The charging socket on top of a pool cleaner is open to the water unless it is capped. The owner takes the cap off before each charge and puts it back with wet fingers.

Datum: the flat top of the body, on the socket's axis.

- The socket has an M20 x 1.5 outside thread that ends 5 mm up, then a plain nose 17.9 mm across with its end face at 10.5 mm.
- In that face lies an O-ring, 11 x 2 mm, which stands 0.44 mm proud. The cap must press it flat and then stop.
- The body's raised top ends 20 mm from the axis.
- Tight at 2 m depth, finger force only.
- Sun and chlorinated water; 50,000 a year.

Everything depends on pressing the O-ring by the right amount. The inside roof is flat, 10 mm above the cap's rim, and lands on the socket's end face. The ring is then squeezed by 0.44 of 2 mm, or 22%, however hard the owner turns. At that point the rim stands 0.5 mm clear of the body, so it can't touch down first.

The cap is moulded in ASA for the sun, with a plain 18.5 mm bore, and the M20 x 1.5 thread is tapped afterwards. That adds an operation but keeps an unscrewing core out of the mould. The thread runs 7.7 mm deep, two pitches past the end of the socket's, so it can't bind before the roof lands. Three turns engage.

For wet fingers the cap is 27 mm across and 12 mm high, with 18 flutes that run out over a rounded shoulder. The roof is 2 mm thick.

The part in CadQuery (millimetres):

```python
"""Charging cap. z = 0 is its rim, which stands 0.5 mm above the body's flat top when the cap is shut."""

import math
import cadquery as cq

DRAFT = 1
CAP_R = 13.5
CAP_H = 12
CAP_RIBS = 18
NECK_D = 20
NECK_PITCH = 1.5
CAP_ROOF = 10
THREAD_L = 7.7


def lean(height, draft=DRAFT):
    return height * math.tan(math.radians(draft))


def turned(*outline):
    """A ring or pin from its (radius, z) outline."""
    return cq.Workplane("XZ").polyline(outline).close().revolve(360, (0, 0, 0), (0, 1, 0))


minor = (NECK_D - NECK_PITCH) / 2
thread = [(NECK_D / 2, 0.3), (NECK_D / 2, THREAD_L), (minor + 0.01, THREAD_L)]

cap = turned((0, 0), (CAP_R, 0), (CAP_R - lean(CAP_H, 2), CAP_H), (0, CAP_H))
cap = cap.faces(">Z").edges().fillet(4.5)

# a flute, which runs out over the shoulder
groove = (
    cq.Workplane("XZ")
    .polyline([
        (CAP_R - 0.55, -1),
        (CAP_R + 1, -1),
        (CAP_R + 1, CAP_H + 1),
        (CAP_R - 4.5, CAP_H + 1),
        (CAP_R - 3.8, CAP_H - 0.6),
        (CAP_R - 1.9, CAP_H - 2.2),
        (CAP_R - 0.9, CAP_H - 4.5),
    ])
    .close()
    .extrude(1, both=True)
)
top = 0.6 + lean(CAP_H + 4)
flute = groove.intersect(
    cq.Workplane("YZ")
    .polyline([(-0.6, -2), (0.6, -2), (top, CAP_H + 2), (-top, CAP_H + 2)])
    .close()
    .extrude(CAP_R + 2)
)
for k in range(CAP_RIBS):
    cap = cap.cut(flute.rotate((0, 0, 0), (0, 0, 1), (k + 0.5) * 360 / CAP_RIBS))

# the roof squeezes the socket's O-ring, and lands on its rim
cap = cap.cut(turned((0, 0), (NECK_D / 2 + 0.3, 0), *thread, (minor - 0.02, CAP_ROOF), (0, CAP_ROOF)))

result = cap
```
